One side wall of a robot's wrist box, the side without a rod. Measured from the wrist's pivot axis, outward and up:

- Pivot: a cap with a 60 mm spigot and 120 mm rim, held by four M8 on 88 mm.
- Floor plate: 20 mm thick, its top 42 mm below the axis, from 110 mm outward.
- Front plate: its inner face 328 mm out, its top 62 mm up on this side.
- Valve bracket: two M6, at 240 out and 50 up, and at 288 out and 40 up.
- Across the wrist: the outer face lies 100 mm from the centre plane, and the forearm's turning hub ends at 84 mm.
- Load: 2.1 kN up or down at 240 mm out.
- Painted, dusty hall, 150 a year.

This is a flat plate, so it is laser cut from S235. 12 mm suits three needs. It leaves 4 mm to the forearm's hub, it gives the M8 threads one and a half diameters, and it carries the load. The pivot turns freely and passes on no moment, so the plate bends most at 240 mm out: 2.1 kN × 0.24 m across its 104 mm of height, less the bracket's M6 thread there, is 27 MPa, even without the floor plate's help.

The rear end is a 62 mm radius about the pivot, just larger than the cap's rim. Behind the floor plate the cheek reaches down to its underside. From 110 mm outward it steps up 20 mm and stands on the plate, which also places it for welding.

The pivot's bore and the threads are cut on the welded wrist, since both cheeks must share one axis.

The part in CadQuery (millimetres):

```python
"""Plain cheek."""

import math
import cadquery as cq


def polar(radius, degrees):
    return radius * math.cos(math.radians(degrees)), radius * math.sin(math.radians(degrees))


def circle_of(diameter, count, start=0):
    return [polar(diameter / 2, start + 360 * k / count) for k in range(count)]


TOOL_OUT = 240
PRESS = 0.02
TAPER_SEAL = (60, 80, 8)
WRIST_HALF, WRIST_HIGH, WRIST_PLATE, FLOOR_THICK, FLOOR_FROM = 100, 62, 12, 20, 110
WRIST_FRONT = TOOL_OUT + WRIST_HALF
WRIST_CAP_HOLES = circle_of(88, 4)
VALVE_BAR_HOLES = [(240, 50), (288, 40)]

front, floor = WRIST_FRONT - WRIST_PLATE, FLOOR_THICK - WRIST_HIGH

cheek = (
    cq.Workplane("XY")
    .moveTo(0, -WRIST_HIGH)
    .lineTo(FLOOR_FROM, -WRIST_HIGH)
    .lineTo(FLOOR_FROM, floor)
    .lineTo(front, floor)
    .lineTo(front, WRIST_HIGH)
    .lineTo(0, WRIST_HIGH)
    .threePointArc((-WRIST_HIGH, 0), (0, -WRIST_HIGH))
    .close()
    .extrude(WRIST_PLATE)
    .faces(">Z")
    .workplane(origin=(0, 0, 0))
    .hole(TAPER_SEAL[0] + 2 * PRESS)
    .pushPoints(WRIST_CAP_HOLES)
    .hole(8)
    .pushPoints(VALVE_BAR_HOLES)
    .hole(6)
)

result = cheek
```
